Sizes here run outward along the axle from the end of a small servo's bushing, which alone carries this driven wheel of a classroom robot (400 wheels a year, no money for a mould). The wheel is turned at 108 rpm by a two-armed horn, 32 mm long, 7 mm wide at the hub and 4 mm at the tips, with its outer face at 5.4 mm and arms 1.8 mm thick, and is held by an M2 x 8 screw into the plastic shaft, whose end is at 3.4 mm. It must give at least 0.35 m/s on a hard floor and carry 44 N with the shaft, 4.4 mm at the root and bored 2 mm, under 40 MPa at the bushing; it may be up to 85 mm across and reach 32 mm outward, and peak torque is 0.15 N m.

The shaft decides the shape. Its section modulus is 8 mm³, so 44 N on a rim 24 mm out would give 133 MPa. The tread therefore tapers from 73.4 mm near the back to 73 mm at the rim. It touches the floor 4.7 mm from the bushing, and the shaft sees 26 MPa. That diameter gives 0.42 m/s.

The wheel is an open dish, 20 mm wide with 3 mm walls, printed in PETG on its back without supports. The open side faces outward, so a screwdriver reaches the axle screw.

A recess 1.2 mm deep, 0.2 mm larger all round than the horn, takes the torque, so the screw only holds the wheel on. The recess has a roof that must bridge open air, with a 2.2 mm hole in its middle. A slot and then a square, one 0.3 mm layer each, give the printer straight edges to bridge between before the round hole starts.

The part in build123d (millimetres):

```python
"""Wheel. Its back lies at z = 0, which is 4.2 mm outward from the end of the servo's bushing; z runs outward along the axle."""

from math import asin, cos, sin
from build123d import *

ON_Z = (Align.CENTER, Align.CENTER, Align.MIN)
HORN_SPAN = 32
HORN_HUB_D = 7
HORN_TIP_D = 4
WHEEL_D, WHEEL_WIDTH, WHEEL_WALL, WHEEL_HOLE = 73, 20, 3, 2.2
TREAD_D = WHEEL_D + 0.4  # the tread widens toward the back, so that the wheel runs on its inner edge, next to the servo's bushing
WHEEL_BACK_CHAMFER = 0.5
LAYER = 0.3  # of the print
HORN_RECESS, HORN_PLAY = 1.2, 0.2  # the horn drives the wheel by this recess


def horn_outline(play=0.0):
    """Two tapered arms on a round hub."""
    hub, tip, reach = HORN_HUB_D / 2 + play, HORN_TIP_D / 2 + play, (HORN_SPAN - HORN_TIP_D) / 2
    lean = asin((hub - tip) / reach)
    root, end = (hub * sin(lean), hub * cos(lean)), (reach + tip * sin(lean), tip * cos(lean))
    with BuildSketch() as horn:
        with BuildLine():
            ThreePointArc((-root[0], root[1]), (0, hub), root)
            for side in (-1, 1):
                Line((side * root[0], root[1]), (side * end[0], end[1]))
                TangentArc((side * end[0], end[1]), (side * (reach + tip), 0), tangent=(side * cos(lean), -sin(lean)))
            mirror(about=Plane.XZ)
        make_face()
    return horn.sketch


rim, crown = WHEEL_D / 2, TREAD_D / 2
with BuildPart() as lid:
    with BuildSketch(Plane.XZ):
        Polygon((0, 0), (crown - WHEEL_BACK_CHAMFER, 0), (crown, WHEEL_BACK_CHAMFER), (rim, WHEEL_WIDTH),
                (rim - WHEEL_WALL, WHEEL_WIDTH), (rim - WHEEL_WALL, WHEEL_WALL), (0, WHEEL_WALL), align=None)
    revolve(axis=Axis.Z)
    extrude(horn_outline(HORN_PLAY), HORN_RECESS, dir=(0, 0, 1), mode=Mode.SUBTRACT)
    # A slot and a square, one layer each, let the roof of the recess bridge round the hole
    with BuildSketch(Plane.XY.offset(HORN_RECESS)):
        Circle(HORN_HUB_D / 2 + HORN_PLAY)
        Rectangle(WHEEL_HOLE, HORN_SPAN, mode=Mode.INTERSECT)
    extrude(amount=LAYER, mode=Mode.SUBTRACT)
    with Locations((0, 0, HORN_RECESS + LAYER)):
        Box(WHEEL_HOLE, WHEEL_HOLE, LAYER, align=ON_Z, mode=Mode.SUBTRACT)
    with Locations((0, 0, WHEEL_WALL)):
        Hole(WHEEL_HOLE / 2)

result = lid.part
```
